The nose of a toy quadcopter has a forward light, and this piece spreads the glare of its LEDs and closes the opening in front of them. Measured from the nose's foremost point at the top of the lower shell, the opening in the canopy is 17.4 mm wide and 2.5 mm high, in a wall 0.92 mm thick whose outer face is bowed to a 110 mm radius. A self-adhesive LED strip, 14 × 3 mm, needs a flat seat 2.45 mm behind that point with its middle 1.55 mm up, and the frame's front edge stands 4.85 mm back. The canopy is lowered on last; 200,000 are needed a year, for indoor use.

Opal polycarbonate diffuses the light through its own thickness, about 2.4 mm at the middle, so no separate diffuser is needed. It is injection moulded.

The front is 17.2 × 2.4 mm, 0.1 mm clear of the opening at each end and on top, and follows the nose's bow. Behind it a flat flange rises 0.55 mm higher. That lip stands behind the canopy's wall, so the window cannot fall out forwards, and it gives the strip's 2 mm band of emitters its full height to stick to.

Two feet reach back to within 0.1 mm of the frame's edge and stop the window from being pushed in. The canopy traps it when it comes down, so it needs no screw or glue.

The part in CadQuery (millimetres):

```python
"""Headlight window, drawn where it sits in the aircraft: +y is forward, +z is up, and the nose's foremost point at the top of the lower shell is (0, 55.5, 28.4)."""

import cadquery as cq

SPLIT = 28.4  # frame and canopy stand on the lower shell here
SIDES = (1, -1)
NOSE_Y = 55.5
NOSE_R = 110
WINDOW_W, WINDOW_TOP, WINDOW_BACK = 8.6, 30.8, 53.05
DECK_Y = (-36.6, 50.65)


def brick(x, y, z):
    size = [abs(b - a) for a, b in (x, y, z)]
    return cq.Workplane("XY").box(*size, centered=False).translate((min(x), min(y), min(z)))


def nose_limit(inset=0.0):
    """All that lies behind the bowed face of the nose, which leans back from the split both ways."""
    r = NOSE_R - inset
    return (
        cq.Workplane("XZ", origin=(0, NOSE_Y - NOSE_R, 0))
        .polyline([(0, 10), (r - 0.4, 10), (r, SPLIT), (r - 0.7, 46), (0, 46)])
        .close()
        .revolve(360, (0, 0, 0), (0, 1, 0))
    )


result = (
    brick((-WINDOW_W, WINDOW_W), (NOSE_Y - 2.2, NOSE_Y + 1), (SPLIT, WINDOW_TOP))
    .intersect(nose_limit(0.02))
    .union(brick((-WINDOW_W + 0.3, WINDOW_W - 0.3), (WINDOW_BACK, WINDOW_BACK + 1), (SPLIT, WINDOW_TOP + 0.55)))
)
for s in SIDES:  # feet that bear on the frame
    result = result.union(brick((s * 7.2, s * 8.25), (DECK_Y[1] + 0.1, NOSE_Y - 2), (SPLIT, WINDOW_TOP)))
```
